At the back of a tube amplifier's case, this wall joins two oak posts that stand 274 mm apart and holds the connector panel. Take the middle of its inner face as datum: the posts end 36 mm above it and the shelf is 47 mm below. Each post has a mortise 5.2 mm wide, centred 5 mm outward from the datum face, 10.5 mm deep and 52 mm high between its round ends. The panel, 256 × 62 × 2 mm, lies centred against the inner face with 2.9 × 9.5 mm tapping screws at x = 0 and ±110, y = ±26; its connectors and their plugs need a clear field of 220 × 34 mm. Pushing in the mains plug pulls the panel off the wall with 60 N, mostly at the two middle screws. Twenty a year are needed.

Oak matches the posts and takes the same glue. The board is routed, 10 mm thick and 72 mm high, with the grain along its length. That leaves 11 mm open above the shelf.

The tenons are 5 mm thick, 52 mm high and 10 mm long. A 6 mm relief at each root corner lets the shoulder close on the post.

A window of 230 × 38 mm clears the connectors. Its 7 mm corners suit a stock cutter. Strips of 17 mm remain above and below. With 30 N at mid-length, a strip sees 30 × 230 / 4 = 1,725 N·mm, or about 7 MPa at the screw hole, far below what oak bears.

The pilot holes are 2 mm wide and 8 mm deep. The screws go in 7.5 mm, and 2 mm of wood hides them from outside. The upper outer edge is rounded to 6 mm.

CAD program (FreeCAD, mm):

```python
"""Rear wall."""

import FreeCAD as App
import Part
from FreeCAD import Vector

WIDTH = 330
POST = 28
WALL = 10
WALL_H = 72
WALL_R = 6
TENON_T, TENON_H, TENON_L, RELIEF_D = 5, 52, 10, 6
WINDOW_L, WINDOW_H, WINDOW_R = 230, 38, 7
FRONT_L = WIDTH - 2 * POST
CHEEK = (WALL - TENON_T) / 2
PILOT_D = 2
PANEL_PILOT = 8
PANEL_SCREWS = [(x, y) for x in (-110, 0, 110) for y in (-26, 26)]


def centred_box(length, width, height, z=0):
    return Part.makeBox(length, width, height, Vector(-length / 2, -width / 2, z))


def tenoned_wall(length):
    wall = centred_box(length, WALL_H, WALL)
    top_edges = [
        e
        for e in wall.Edges
        if abs(e.CenterOfMass.y - WALL_H / 2) < 1e-6
        and abs(e.CenterOfMass.z - WALL) < 1e-6
    ]
    wall = wall.makeFillet(WALL_R, top_edges)
    tenons = centred_box(length + 2 * TENON_L, TENON_H, TENON_T, CHEEK)
    reliefs = [
        # cutter relief, so that the shoulder closes
        Part.makeCylinder(RELIEF_D / 2, TENON_T, Vector(x, y, CHEEK))
        for x in (-(length + RELIEF_D) / 2, (length + RELIEF_D) / 2)
        for y in (-TENON_H / 2, TENON_H / 2)
    ]
    return wall.fuse(tenons.cut(reliefs)).removeSplitter()


window = centred_box(WINDOW_L, WINDOW_H, WALL)
window = window.makeFillet(
    WINDOW_R, [e for e in window.Edges if e.BoundBox.ZLength > WALL / 2]
)
pilots = [
    Part.makeCylinder(PILOT_D / 2, PANEL_PILOT, Vector(x, y, 0))
    for x, y in PANEL_SCREWS
]

result = tenoned_wall(FRONT_L).cut(window).cut(pilots)
Part.show(result)
```
